- Swings a toy robot's arm from its turning crankshaft. Two per toy, 200,000 a year.
- Datum: the crankshaft's axis. The shoulder axis is parallel and 20 mm above it.
- Crank end: an eccentric disc 12.4 mm across, its centre 2.7 mm off the crankshaft's axis.
- Shoulder end: a pin 3.0 mm across, on a lever of 10 mm that should be about level in mid-swing.
- Axial room: 2.25 mm, between a flat wall and the flange and lever that retain the link.
- Fixed bosses beside the crank: stay within 11 mm of its axis there.
- 70 rpm; push and pull up to 8 N, where the arm's friction joint slips.
- Lightly greased, indoors.

With the lever level in mid-swing, and the eccentric's centre taken on the crankshaft's axis, the centres are √(10² + 20²) = 22.4 mm apart.

The eccentric is large, so this eye also sets the room needed. Its bore is 12.6 mm, 0.2 mm over the disc, and its rim is 1.5 mm wide. It reaches 7.8 + 2.7 = 10.5 mm from the crankshaft's axis, inside the 11 mm allowed. The small eye is bored 3.2 mm, with the same rim.

Thickness is 1.8 mm in a gap of 2.25 mm, so the flat link is guided on both sides and needs no clips. The shank is 4.4 mm wide: 8 N over 4.4 × 1.8 mm is about 1 MPa.

Stress decides nothing here; wear and friction do. Acetal slides well with a little grease, and moulding gives both bores in one shot.

The model, in OpenSCAD:

```openscad
// Arm link. The origin is the centre of the large eye, which circles 2.7 mm off the crankshaft's axis; the small eye lies up z.
// x counts along the crankshaft from the toy's middle: the flat wall is at 8.9 mm, and the link lies from 9.2 to 11.0 mm.

$fn = 96;

PLAY = 0.2;
CRANK_Z = 145.5;
SHOULDER_Z = 165.5;
CASE_IN = 7.6;
CASE_WALL = 1.3;
ECCENTRIC_D = 12.4;
HUB_PIN_D = 3;
ARM_LEVER = 10;
ARM_LINK_T = 1.8;
ARM_LINK_W = 4.4;
CASE_OUT = CASE_IN + CASE_WALL;
ARM_LINK_L = norm([ARM_LEVER, SHOULDER_Z - CRANK_Z]);
ARM_LINK_X = CASE_OUT + 0.3;
length = ARM_LINK_L;
width = ARM_LINK_W;
eyes = [ // z, outside, hole
    [0, ECCENTRIC_D + 3.2, ECCENTRIC_D + PLAY],
    [length, HUB_PIN_D + 3.2, HUB_PIN_D + PLAY]
];
start = ARM_LINK_X;
end = ARM_LINK_X + ARM_LINK_T;

module link_profile() {
    difference() {
        union() {
            translate([-width / 2, 0]) square([width, length]);
            for (eye = eyes)
                translate([0, eye[0]]) circle(d = eye[1]);
        }
        for (eye = eyes)
            translate([0, eye[0]]) circle(d = eye[2]);
    }
}

translate([start, 0, 0])
    rotate([90, 0, 90])
        linear_extrude(height = end - start)
            link_profile();
```
